Needed 300 times a year, this cross wall holds the two sides of a small indoor display car 30 mm apart at the tail and carries its 2 mm end plate. Each side is 5 mm thick, with a notch in its rear edge, 8.35 mm deep and 10.3 mm high, centred 22 mm above the table; an M3 × 14 screw comes through 7 mm of side layers at 33.5 mm up, 4 mm ahead of that edge. The end plate lies on the wall's rear face with two M3 × 8 screws, 30 mm apart and 22 mm up, whose tips must not come out at the front, where a watch clasp hangs; the sleeve of the rear axle ends 10.5 mm ahead of the sides' rear edges, and the spoiler passes just over 41 mm up.

The wall sets the gap between the sides, so its width must not depend on sheet thickness. A laser-cut plate does this: 30 mm is a cut size.

The acrylic is 8 mm thick because the side screws enter its edges, and an M3 thread then has 2.5 mm of material on either face. The screws reach 7 mm in; the thread runs 8.5 mm and the drilling 10.5 mm, so they can't bottom.

A lug on each side, 10 mm high and 4.5 mm long, enters its notch with 0.3 mm of play in height. Sheet over 8.35 mm thick would stand out of the notch, so it is sorted out. Its corners are chamfered to lead it in. The lug carries vertical load, and the screw only clamps.

The end plate's screws use tapped holes right through. They enter 6 mm of the 8 mm, so their tips stay inside. The wall stands from 15 to 40 mm above the table, under the spoiler.

The part in FreeCAD (millimetres):

```python
"""Rear bulkhead, drawn lying on its front face: Y is the height above the table, and Z points to the rear."""

from math import radians, tan

import FreeCAD as App
import Part
from FreeCAD import Vector

thick = 5
bulkhead_t = 8
tab_short = 0.5
tab_lead, hole_lead = 0.5, 0.3
m3 = 3
m3_pitch = 0.5
well_w = 30
body_w = well_w + 2 * thick
rear_screw_z = 33.5
bulkhead_z = 15
lug_z, lug_h = 22, 10
rear_bulkhead_top_z = 40
side_thread_depth, side_hole_depth, drill_point = 8.5, 10.5, 118
rear_screw_pitch = 30


def run(rise, angle):
    """The level length of a slope."""
    return rise / tan(radians(angle))


def tab(length, width):
    """A tab through the origin, with a lead-in at both ends."""
    x, y = length / 2, width / 2
    points = [
        Vector(-x + tab_lead, -y, 0), Vector(x - tab_lead, -y, 0),
        Vector(x, -y + tab_lead, 0), Vector(x, y - tab_lead, 0),
        Vector(x - tab_lead, y, 0), Vector(-x + tab_lead, y, 0),
        Vector(-x, y - tab_lead, 0), Vector(-x, -y + tab_lead, 0),
    ]
    return Part.Face(Part.makePolygon(points + points[:1]))


def led_holes(shape, places, d, top):
    """Through holes with a lead-in chamfer in the face at height top."""
    for x, y in places:
        hole = Part.makeCylinder(d / 2, top + 2, Vector(x, y, -1))
        lead = Part.makeCone(d / 2, d / 2 + hole_lead, hole_lead, Vector(x, y, top - hole_lead))
        shape = shape.cut(hole).cut(lead)
    return shape


def bulkhead(top_z, screw_z):
    """A cross wall with a lug for each side plate, tapped from both edges."""
    core_r = (m3 - m3_pitch) / 2
    wall = Part.makeBox(well_w, top_z - bulkhead_z, bulkhead_t, Vector(-well_w / 2, bulkhead_z, 0))
    lugs = tab(body_w - 2 * tab_short, lug_h).extrude(Vector(0, 0, bulkhead_t))
    lugs.translate(Vector(0, lug_z, 0))
    wall = wall.fuse(lugs).removeSplitter()
    for side in (-1, 1):
        inward = Vector(-side, 0, 0)
        mouth = Vector(side * well_w / 2, screw_z, bulkhead_t / 2)
        lead = Part.makeCone(m3 / 2 + hole_lead, m3 / 2, hole_lead, mouth, inward)
        thread = Part.makeCylinder(m3 / 2, side_thread_depth - hole_lead, mouth + inward * hole_lead, inward)
        core = Part.makeCylinder(core_r, side_hole_depth - side_thread_depth, mouth + inward * side_thread_depth, inward)
        point = Part.makeCone(core_r, 0, run(core_r, drill_point / 2), mouth + inward * side_hole_depth, inward)
        for tool in (lead, thread, core, point):
            wall = wall.cut(tool)
    return wall


rear_screws = [(side * rear_screw_pitch / 2, lug_z) for side in (-1, 1)]

wall = bulkhead(rear_bulkhead_top_z, rear_screw_z)
wall = led_holes(wall, rear_screws, m3, bulkhead_t)

result = wall.removeSplitter()
Part.show(result)
```
